A clamp plate at the back of a punch holder must slide squarely by 1 mm and go no further. This part is fixed in the plate and guided by the holder's web, in a 13 mm reamed hole 20 mm long. The hole starts at the floor of a counterbore, 15 mm wide and 4 mm deep, in the web's front; that floor is the datum. Nothing may stand out of the web's front when the plate is closed. Fully open, the plate's inner face lies 31.7 mm behind the datum, and the plate is 13 mm thick with an M10 thread. From the front an M10 screw enters to 8.5 mm behind the datum and may pull with 16.2 kN. The part is tightened from behind the plate. Yearly number: 1,500.

One turned piece does both jobs: its shank guides and its head stops. The shank is 12.94 mm, a 0.06 mm play in the reamed hole, and 31.7 mm long, so the head meets the counterbore's floor just as the plate is fully open. The head is 14.6 mm across and 3 mm high; after 1 mm of closing it lies flush with the web.

An M10 end of 12.5 mm fills the plate's thread without standing out behind. Its 5 mm socket is in the tip, where the key comes from.

The front is tapped M10, 16 mm deep. The shank's wall round that thread has 53 mm², so the pull makes 306 MPa; the 7.8 mm relief at the shoulder has 47.8 mm² and sees 340 MPa. Tempered 42CrMo4, with a yield of 750 MPa, covers both.

The model, in OpenSCAD:

```openscad
/* Rear stud. Fast in the rear plate, it slides in the body: it keeps the plate from rocking, and its head ends the opening.

The rear jaw is clamped by its two screws, with a key from the front. The tie screw in the stud's head is then slack.
It is drawn up only with a 13 spacer in the front jaw: the front plate then rocks on the spacer, and pulls the stud. */

$fn = 96;

eps = 0.01;
EDGE = 0.6;
CORE = 8.5;  // M10 tap drill
PITCH = 1.5;
BOLT = 10;
CHIP_ROOM = 1;  // under a broached socket
NECK_D = 7.8;  // relief between an M10 thread and its shoulder
NECK_L = 2;
WEB_X = 12;
GUIDE_D = 13;
GUIDE_DEPTH = 4;
REAR_X = 21;
RELIEF = 2.7;
STUD_HEAD_H = 3;
STUD_X = WEB_X - GUIDE_DEPTH;
STUD = [14.6, STUD_HEAD_H, GUIDE_D - 0.06, STUD_X + REAR_X + RELIEF, 12.5];  // head and end
TIP_SOCKET = 5;
TIP_SOCKET_DEPTH = 5;
STUD_TAP = 16;  // for the tie screw
STUD_DRILL = 20;

// The chamfer at the start of a thread.
LEAD = round(0.65 * PITCH * 10) / 10;


module hexagon(across_flats, length) {
    cylinder(d = across_flats / cos(30), h = length, $fn = 6);
}


// Tightened onto its shoulder by a socket in the tip.
module shoulder_bolt(head_d, head_h, shank_d, shank_l, end_l) {
    tip = -shank_l - end_l;
    difference() {
        rotate_extrude()
            polygon([
                [0, tip],
                [BOLT / 2 - LEAD, tip],
                [BOLT / 2, tip + LEAD],
                [BOLT / 2, -shank_l - NECK_L],
                [NECK_D / 2, -shank_l - NECK_L],
                [NECK_D / 2, -shank_l],
                [shank_d / 2, -shank_l],
                [shank_d / 2, 0],
                [head_d / 2, 0],
                [head_d / 2, head_h - EDGE],
                [head_d / 2 - EDGE, head_h],
                [0, head_h]
            ]);
        translate([0, 0, tip - eps])
            hexagon(TIP_SOCKET, TIP_SOCKET_DEPTH + eps);
        // turned by half a facet, to keep its corners off the socket's flats
        translate([0, 0, tip + TIP_SOCKET_DEPTH - eps])
            rotate([0, 0, 180 / $fn])
                cylinder(d = TIP_SOCKET, h = CHIP_ROOM + eps);
    }
}


difference() {
    shoulder_bolt(STUD[0], STUD[1], STUD[2], STUD[3], STUD[4]);
    translate([0, 0, STUD_HEAD_H - STUD_TAP])
        cylinder(d = BOLT, h = STUD_TAP + eps);
    translate([0, 0, STUD_HEAD_H - STUD_DRILL])
        cylinder(d = CORE, h = STUD_DRILL + eps);
}
```
